Two of these a toy quadcopter, 200,000 a year, each holding a rotor drive out from the body; take the rotor's axis as origin, x outward, z from the floor. The rotor (0.5 N lift, 10 mN·m) has a 2 mm shaft in two 4 mm flanged bushes seated at z = 10.5 and 32.5, with a 25.6 mm gear below z = 8.4; its 8 x 16.5 mm motor stands shaft down at x = -13.95, front face at z = 10.5, under a vented cap (bore 11.8 mm, bead 14.4 mm, centred at x = -15), and two 0.8 mm leads run hidden to the body. The body offers a 4.0 mm post at x = -92 (top z = 18.5, 1.7 mm screw from above) and a 4.65 mm peg at (-83, -10.6) up to z = 18.3; covers close the underside at z = 15 with 1.4 mm screws at x = -78.5 and -25.4, and a guard's 2.2 mm tongue enters the outer end, screwed at x = 15.6.

The gears run on a centre distance of 13.95 mm, so motor and shaft must sit in one piece. A tower for the bushes and a sleeve for the motor hang from the same roof, tied by a rib 1.3 mm thick at the top and 0.86 mm at the foot. The hollow side opens downward at z = 15 and the motor's sleeve upward, which suits an ABS injection moulding with 1.0 mm walls.

The motor rests on a ledge, because one that slips down would shift its mesh, and four crush ribs take up the tolerance of its can. The spigot above is for the cap, and a slit through the sleeve's inboard wall lets the leads down.

The bar is 14.4 mm wide with a slot along its middle. That saves plastic and leaves two hollow rails for the leads. At the root a shallow socket fits over the post and an eye on the flank over the peg, each with 0.1 mm of play, so the arm can hardly swing. Eight oval vents in the 34 mm pod let air in.

The part in CadQuery (millimetres):

```python
"""Arm A."""

import math
import cadquery as cq

SEAM = 15  # height of the seam of body and arms
DRAFT, RIB_DRAFT = 2, 0.7
SHUT_DRAFT = 3  # of the edges of notches and windows, where the mould's halves shut on each other
GAP = 0.1  # between mouldings that nest
SMALL = dict(d=1.4, length=5, head=2.7, high=1.16, pilot=1.1, clear=1.6, well=3.1, boss=3.2)
LARGE = dict(d=1.7, length=6, head=3.2, high=1.41, pilot=1.35, clear=1.9, well=3.7, boss=3.8)
BELLY_Z = 9
ARM_WALL = 1.0
ARM_W, ARM_TOP, ARM_EDGE = 14.4, 19.5, 1.2
ROOT_X, ROOT_POST_D, ROOT_SOCKET_H = -92, 4.2, 1.5  # the root's screw, its post
PEG_X, PEG_Y, PEG_D = -83, 10.6, 4.8  # a peg of the lower shell, 14 from that post, keys the arm by an eye on its flank
EYE_D, EYE_H, ROOT_PLAY = 7.2, 3, 0.1
SLOT_IN, SLOT_OUT, SLOT_W_IN, SLOT_W_OUT = -73.2, -31.8, 5.8, 4.6
POD_R, POD_SHOULDER_Z, DOME_MID, DOME_Z = 17, 18, (13.4, 24.4), 28
COLLAR_R, COLLAR_Z, COLLAR_EDGE = 6.4, 29.2, 0.6
VENTS, VENT_PITCH, VENT_R, VENT_L, VENT_W = 8, 36, 12.6, 5, 2.6
TOWER_D, TOWER_LOW, TOWER_TOP = 6.5, 10.5, 32.5
COVER_SCREWS_X, COVER_SEAT_Z = (-25.4, -78.5), 12.3  # of the pod cover and the arm cover
GUARD_SCREW_X, GUARD_SEAT_Z = 15.6, 13
LEAD_NOTCH_Y = 1.7
LEAD_SLIT_W = 3.5
CAP_X = -15.0
CAP_D = 13.8
CAP_SPIGOT_H = 3
CAP_BEAD_D = 14.4
CATCH_W, CATCH_YS, CATCH_Z = 2.6, (5.05, 6.3), 21.6  # the windows for the cap's two pips, cored from below
MOTOR_D = 8
MOTOR_Z = 10.5
MODULE = 0.3
PINION_TEETH = 9
GEAR_TEETH = 84
MOTOR_X = -MODULE * (PINION_TEETH + GEAR_TEETH) / 2
BUSH_D = 4
BUSH_L = 3
BUSH_FLANGE_T = 0.5
PRESS = 0.05  # interference of the cap on its spigot, and of the bushes in their tower
CRUSH, CRUSH_ANGLE = 0.2, 70  # interference and tip angle of the ribs that grip the motor
TONGUE_T = 2.2
TONGUE_ANGLE = 40


def tan(degrees):
    return math.tan(math.radians(degrees))


def polar(r, degrees):
    return r * math.cos(math.radians(degrees)), r * math.sin(math.radians(degrees))


def pin(d, z0, z1, at=(0, 0), draft=RIB_DRAFT):
    """A round post or core of diameter d at z0 that narrows toward z1."""
    height = abs(z1 - z0)
    base, way = cq.Vector(at[0], at[1], z0), cq.Vector(0, 0, 1 if z1 > z0 else -1)
    if not draft:
        return cq.Workplane(obj=cq.Solid.makeCylinder(d / 2, height, base, way))
    return cq.Workplane(obj=cq.Solid.makeCone(d / 2, d / 2 - height * tan(draft), height, base, way))


def rib(x0, x1, y0, y1, z0, z1, draft=RIB_DRAFT):
    """A block over this rectangle at z0 that narrows toward z1."""
    length, width = abs(x1 - x0), abs(y1 - y0)
    less = 2 * abs(z1 - z0) * tan(draft)
    return (
        cq.Workplane("XY", origin=((x0 + x1) / 2, (y0 + y1) / 2, z0))
        .rect(length, width)
        .workplane(offset=z1 - z0)
        .rect(length - less, width - less)
        .loft(ruled=True)
    )


def pilot(screw, z0, z1, at):
    """The cored hole of a thread-forming screw, with its lead-in at z0."""
    lead = 0.3 if z1 > z0 else -0.3
    return pin(screw["pilot"] + 0.05, z0, z1, at).union(pin(screw["d"] + 0.1, z0, z0 + lead, at, 40))


def ribbed_bore(d, play, ribs, z0, z1, at=(0, 0), draft=RIB_DRAFT):
    """A bore with this play on diameter d that widens toward z1, less the straight, pointed crush ribs that grip it."""
    bore = pin(d + play, z0, z1, at, -draft)
    crush_rib = (
        cq.Workplane("XY", origin=(at[0] + (d - CRUSH) / 2, at[1], min(z0, z1)))
        .polyline([(0, 0), polar(0.6, -CRUSH_ANGLE / 2), polar(0.6, CRUSH_ANGLE / 2)])
        .close()
        .extrude(abs(z1 - z0))
    )
    for i in range(ribs):
        bore = bore.cut(crush_rib.rotate((at[0], at[1], 0), (at[0], at[1], 1), (180 + 360 * i) / ribs))
    return bore


def post_d(d, z):
    """The diameter at height z of a post that is d across at the lower shell's floor."""
    return d - 2 * (z - BELLY_Z) * tan(RIB_DRAFT)


def beam(inset):
    """The arm's plain bar above the seam."""
    low, r = SEAM - bool(inset), ARM_W / 2 - inset
    return (
        cq.Workplane("XY", origin=(0, 0, low))
        .moveTo(ROOT_X, -r)
        .lineTo(0, -r)
        .threePointArc((r, 0), (0, r))
        .lineTo(ROOT_X, r)
        .threePointArc((ROOT_X - r, 0), (ROOT_X, -r))
        .close()
        .extrude(ARM_TOP - inset - low, taper=DRAFT)
        .faces(">Z")
        .edges()
        .fillet(ARM_EDGE - inset)
    )


def slot_core(inset):
    """The arm's slot; its inner end lies parallel to the body's side."""
    reach = 6  # flares from the seam to both faces
    a, b, z = SLOT_W_IN / 2, SLOT_W_OUT / 2, SEAM + reach
    corners = [(SLOT_IN - a, a, z), (SLOT_IN + a, -a, z), (SLOT_OUT, -b, z), (SLOT_OUT, b, z)]
    outline = cq.Wire.makePolygon([cq.Vector(*p) for p in corners], close=True)
    outline = outline.fillet2D(1.9, outline.Vertices())
    height = reach + 2
    top = outline.offset2D(1.15 * inset + reach * tan(DRAFT))[0]
    bottom = top.offset2D(-height * tan(DRAFT), "intersection")[0].translate(cq.Vector(0, 0, -height))
    return cq.Workplane(obj=cq.Solid.makeLoft([top, bottom], True))


def arm_skin(inset=0.0):
    """The arm's outer body above the seam, or with an inset the room inside it."""
    low, r = SEAM - bool(inset), POD_R - inset
    shoulder, neck = (r - 0.1, POD_SHOULDER_Z), (COLLAR_R - inset, DOME_Z - 0.85 * inset)
    skin = (
        cq.Workplane("XZ")
        .polyline([neck, (neck[0] - 0.1, COLLAR_Z - inset), (0, COLLAR_Z - inset), (0, low), (r, low), shoulder])
        .threePointArc((DOME_MID[0] - 0.74 * inset, DOME_MID[1] - 0.7 * inset), neck)
        .close()
        .revolve(360, (0, 0, 0), (0, 1, 0))
    )
    if not inset:
        skin = skin.faces(">Z").edges("%CIRCLE").fillet(COLLAR_EDGE)
    return (
        skin.union(beam(inset))
        .cut(pin(CAP_BEAD_D + 0.6 + 2 * inset, COLLAR_Z, ARM_TOP - inset, (CAP_X, 0), 1))
        .cut(slot_core(inset))
    )


def sector(r0, r1, half_angle, z0, z1):
    return (
        cq.Workplane("XY", origin=(0, 0, z0))
        .moveTo(*polar(r0, -half_angle))
        .lineTo(*polar(r1, -half_angle))
        .threePointArc((r1, 0), polar(r1, half_angle))
        .lineTo(*polar(r0, half_angle))
        .threePointArc((r0, 0), polar(r0, -half_angle))
        .close()
        .extrude(z1 - z0)
    )


def arm_notches():
    """The openings in the arm's rim: for the guard's tongue, and for the motor leads at the root."""
    x = ROOT_X - ARM_W / 2
    notches = sector(POD_R - 3, POD_R + 1, TONGUE_ANGLE + 0.4, SEAM - 1, SEAM + TONGUE_T)
    for y in (LEAD_NOTCH_Y, -LEAD_NOTCH_Y):
        notches = notches.union(rib(x - 1, x + 2.5, y - 0.85, y + 0.85, SEAM - 1, ARM_TOP - 1.5, SHUT_DRAFT))
    return notches


def motor_bore():
    """The motor's seat, slit on the inboard side for the leads and their plug."""
    top = ARM_TOP + CAP_SPIGOT_H
    back, half, deck = CAP_X - CAP_D / 2 + ARM_WALL + 0.95, LEAD_SLIT_W / 2, ARM_TOP - ARM_WALL
    return (
        ribbed_bore(MOTOR_D, 0.1, 4, MOTOR_Z, top + 1, (MOTOR_X, 0))
        .union(pin(MOTOR_D + 0.5, top, top - 0.7, (MOTOR_X, 0), 30))
        .union(rib(back, MOTOR_X, -half, half, deck, top + 1, -RIB_DRAFT))
        .union(rib(back, MOTOR_X, -half, half, deck, SEAM - 2, SHUT_DRAFT))
    )


def catch_windows():
    """The windows into which the cap's pips click; they are open downward, through the deck."""
    y0, y1 = CATCH_YS
    x0, x1 = CAP_X - CATCH_W / 2, CAP_X + CATCH_W / 2
    return rib(x0, x1, y0, y1, MOTOR_Z - 1.5, CATCH_Z).union(rib(x0, x1, -y0, -y1, MOTOR_Z - 1.5, CATCH_Z))


def eye():
    """The lug on the arm's long flank."""
    r, flank = EYE_D / 2, (ARM_W - ARM_WALL) / 2
    return (
        cq.Workplane("XY", origin=(0, 0, SEAM))
        .moveTo(PEG_X - r, -flank)
        .lineTo(PEG_X - r, -PEG_Y)
        .threePointArc((PEG_X, -PEG_Y - r), (PEG_X + r, -PEG_Y))
        .lineTo(PEG_X + r, -flank)
        .close()
        .extrude(EYE_H, taper=1)
    )


def eye_hole():
    d, at = post_d(PEG_D, SEAM) + ROOT_PLAY, (PEG_X, -PEG_Y)
    return pin(d, SEAM, SEAM + EYE_H, at).union(pin(d + 0.4, SEAM, SEAM + 0.4, at, 35))


def guard_boss():
    """It passes through the guard's tongue, and stops short so that its screw clamps the tongue."""
    return pin(SMALL["boss"] + 0.2, DOME_Z, SEAM + GAP, (GUARD_SCREW_X, 0))


spigot_top, boss_low = ARM_TOP + CAP_SPIGOT_H, COVER_SEAT_Z + 1
root, root_z = (ROOT_X, 0), ARM_TOP - ARM_WALL
mouth = root_z - ROOT_SOCKET_H
bore = post_d(ROOT_POST_D, mouth) + ROOT_PLAY

inside = guard_boss().union(pin(bore + 2.1, ARM_TOP, mouth, root))
for x in COVER_SCREWS_X:
    inside = inside.union(pin(SMALL["boss"] + 0.1, ARM_TOP, boss_low, (x, 0)))
inside = inside.union(rib(MOTOR_X, 0, -0.65, 0.65, COLLAR_Z, TOWER_LOW + 0.5))  # keeps the gears' centres
inside = inside.intersect(
    arm_skin(ARM_WALL / 2)
    .union(rib(ROOT_X, POD_R, -3, 3, SEAM, 0, 0))
    .union(pin(4, SEAM - 1, SEAM + TONGUE_T, (GUARD_SCREW_X, 0), 0))
)

spigot = pin(CAP_D - 2 * ARM_WALL + PRESS, ARM_TOP, spigot_top, (CAP_X, 0)).faces(">Z").edges().chamfer(0.25)

arm = (
    arm_skin()
    .union(eye())
    .cut(arm_skin(ARM_WALL))
    .cut(arm_notches())
    .cut(eye_hole())
    .union(inside)
    .union(pin(TOWER_D, COLLAR_Z - 0.4, TOWER_LOW))
    .union(pin(TOWER_D, COLLAR_Z - 0.4, TOWER_TOP, draft=1.5))
    .union(pin(MOTOR_D + 2.2, ARM_TOP - 0.4, MOTOR_Z - ARM_WALL, (MOTOR_X, 0)))
    .union(spigot)
    .cut(catch_windows())
    .cut(motor_bore())
    .cut(pin(4.4, MOTOR_Z, MOTOR_Z - ARM_WALL, (MOTOR_X, 0), 0))
)
for end, way in ((TOWER_LOW, 1), (TOWER_TOP, -1)):  # seats of the 2 x 4 bushes
    arm = (
        arm.cut(pin(BUSH_D - PRESS, end, end + way * (BUSH_L - BUSH_FLANGE_T + 0.2), draft=0))
        .cut(pin(BUSH_D + 0.35, end, end + way * 0.5, draft=30))
        .cut(pin(BUSH_D - 0.3, end, (TOWER_LOW + TOWER_TOP) / 2))
    )
vents = (
    cq.Workplane("XY", origin=(0, 0, POD_SHOULDER_Z + 0.5))
    .polarArray(VENT_R, -VENT_PITCH * (VENTS - 1) / 2, VENT_PITCH, VENTS, fill=False)
    .ellipse(VENT_L / 2, VENT_W / 2)
    .extrude(DOME_Z)
)
arm = arm.cut(vents)
for x in COVER_SCREWS_X:
    arm = arm.cut(pilot(SMALL, boss_low, ARM_TOP - 0.7, (x, 0)))
arm = (
    arm.cut(pilot(SMALL, SEAM + GAP, GUARD_SEAT_Z + SMALL["length"] + 0.55, (GUARD_SCREW_X, 0)))
    .cut(pin(bore, mouth, root_z, root))
    .cut(pin(LARGE["clear"], ARM_TOP, SEAM, root, 0))
)

result = arm
```
